A slide's carriage rolls on 4 mm balls between its own grooves and two fixed raceways, one each side. Design the raceway; 600 are needed a year.

1. It lies in a channel of an aluminium body, 4.6 mm deep and 9.66 high. The channel's lips are rolled over its front edges.
2. The body is 1,240 long, with a block clamped on each end; the raceway must never push against them.
3. The balls' centres run 0.5 mm in front of its face, at mid height.
4. Balls press up or down at 45°, with up to 320 N on one ball.
5. A 0.8 mm wire runs behind the balls, its middle 2.6 mm from their centres. It must not touch.
6. At assembly the loaded carriage is fed in from one end.

320 N on a 4 mm ball calls for hard bearing steel: 100Cr6 at 60 HRC. It starts as drawn flat bar, grooved and chamfered soft, then hardened and ground on all four sides to 4.6 x 9.6. The groove gets its last grinding once the raceway is fast in the body, so that rolling can't spoil it.

The groove is a Gothic arch of R2.16, or 0.54 of the ball, which touches at 45° above and below. A relief 1.5 wide parts the flanks and reaches 3.25 mm from the balls' centre. The wire's back stands at 3.0, so 0.25 stays free, with 1.85 mm of steel behind.

Front edges have 0.7 chamfers for the lips to close on. The bar is sawn to 1,237; even after growing 1.2 in hardening it is 1.8 short of the body. Each groove mouth is opened by 0.3 and tapers out about 4 mm in, so balls take load gradually.

The model, in build123d:

```python
"""Raceway. Its grooved face lies on y = 0, its back toward +y."""

from build123d import *

LEAD_IN = 0.5
BODY_L = 1240
ROOM_W = 43
BALL_D = 4
LOAD_Y = 21
ARCH_R, CONTACT_ANGLE = 0.54 * BALL_D, 45  # Gothic arch
ROOT_W = 1.5
RACE_ROOT = 3.25
RACE_ENTRY = [(0, 0.3), (5, -0.05)]  # ends of the groove: distance from the mouth, room round the ball
RACE_L = BODY_L - 3  # as sawn; it grows in hardening, and must stay clear of both end blocks
RACE_T = 4.6
RACE_H = 9.6
RACE_LIP = 0.7
XP = (1, 0, 0)
XN = (-1, 0, 0)


def facing(at, way):
    """A place whose z points along way."""
    return Location(Plane(origin=at, z_dir=way))


def gothic_arch(root):
    """Section of a ball groove about the ball's centre: each flank is an arc that touches the ball at the contact angle, and a relief parts them."""
    with BuildSketch() as arch:
        Circle(ARCH_R)
        for k in range(4):
            with PolarLocations(ARCH_R - BALL_D / 2, 1, CONTACT_ANGLE + 90 * k):
                Circle(ARCH_R, mode=Mode.INTERSECT)
        SlotOverall(2 * root, ROOT_W)
    return arch.sketch


def flare(places, way, profile):
    """Eases the mouths of ball grooves, so that the balls come under load by degrees."""
    with BuildPart(mode=Mode.PRIVATE) as cutter:
        with BuildSketch(Plane.XZ):
            Polygon((0, 0), *[(BALL_D / 2 + room, depth) for depth, room in profile], (0, profile[-1][0]), align=None)
        revolve(axis=Axis.Z)
    with Locations(*[facing(at, way) for at in places]):
        add(cutter.part, mode=Mode.SUBTRACT)


ball_y = LOAD_Y - ROOM_W / 2
with BuildPart() as race:
    Box(RACE_L, RACE_T, RACE_H, align=(Align.MIN, Align.MIN, Align.CENTER))
    chamfer(race.edges().filter_by(Axis.X).group_by(Axis.Y)[0], RACE_LIP)
    chamfer(race.faces().sort_by(Axis.Y)[-1].edges(), LEAD_IN)
    with BuildSketch(Plane.YZ):
        with Locations((ball_y, 0)):
            add(gothic_arch(RACE_ROOT))
    extrude(amount=RACE_L, mode=Mode.SUBTRACT)
    for x, way in ((0, XP), (RACE_L, XN)):
        flare([(x, ball_y, 0)], way, RACE_ENTRY)

result = race.part
```
